Three push buttons on a machine's operator panel get used all day with oily gloves. The painted aluminium round them would soon wear through, so we want a facing plate there. 150 a year.

Datum: the lower button's centre, on the panel's front face. The other two are at (−28, 43) and (28, 43). All are standard 22 mm controls that clamp through the 4.76 mm panel with a 5 mm nut behind, on a thread 16 mm long. The heads are 40 mm across on the lower one and 36 mm on the others.

A flush stud head shows in the panel at (53, −22), and we'd like it hidden. The panel's edges are 89 mm to the right and 56 mm below. A screen begins 117 mm to the left, and a label begins 217 mm above. The panel leans back 45° and gets wiped with solvent.

Wear and solvent decide the material: bare 304 stainless has no coating to lose. The plate carries no load, because the panel behind takes the push, so 1.52 mm is enough and adds little to the buttons' clamping length. With the panel that makes 6.28 mm, and the nut brings it to 11.28 of the thread's 16 mm. Many 22 mm controls are made for 6 mm at most, so the order must ask for this longer thread. It is laser-cut and then tumbled, which takes the burr off edges that gloves rub against.

The buttons hold it. Their nuts clamp it to the panel through three 22.5 mm holes, and three holes also keep it from turning, so it needs no screws or glue.

It is 126 × 120 mm with 3 mm corners, reaching 63 mm to each side of the lower button, 36 below it and 84 above. That leaves at least 16 mm of steel from every head to the plate's edge, where fingers land beside the buttons. It also covers the stud head and stays 19 mm or more inside the panel's edges.

The part in CadQuery (millimetres):

```python
"""Keypad plate. The origin is the panel's centre, not the lower button, which is at (213, -136). The plate's back lies on the panel's front face, z = 0."""

import cadquery as cq

BUTTON_HOLE = 22.5

KEYPAD_AT = (213, -112)
KEYPAD = (126, 120)
KEYPAD_T = 1.52
BUTTONS = [(185, -93), (241, -93), (213, -136)]

plate = (
    cq.Workplane("XY")
    .center(*KEYPAD_AT)
    .rect(*KEYPAD)
    .extrude(KEYPAD_T)
    .edges("|Z")
    .fillet(3)
    .faces(">Z")
    .workplane(origin=(0, 0, 0))
    .pushPoints(BUTTONS)
    .hole(BUTTON_HOLE)
)

result = plate
```
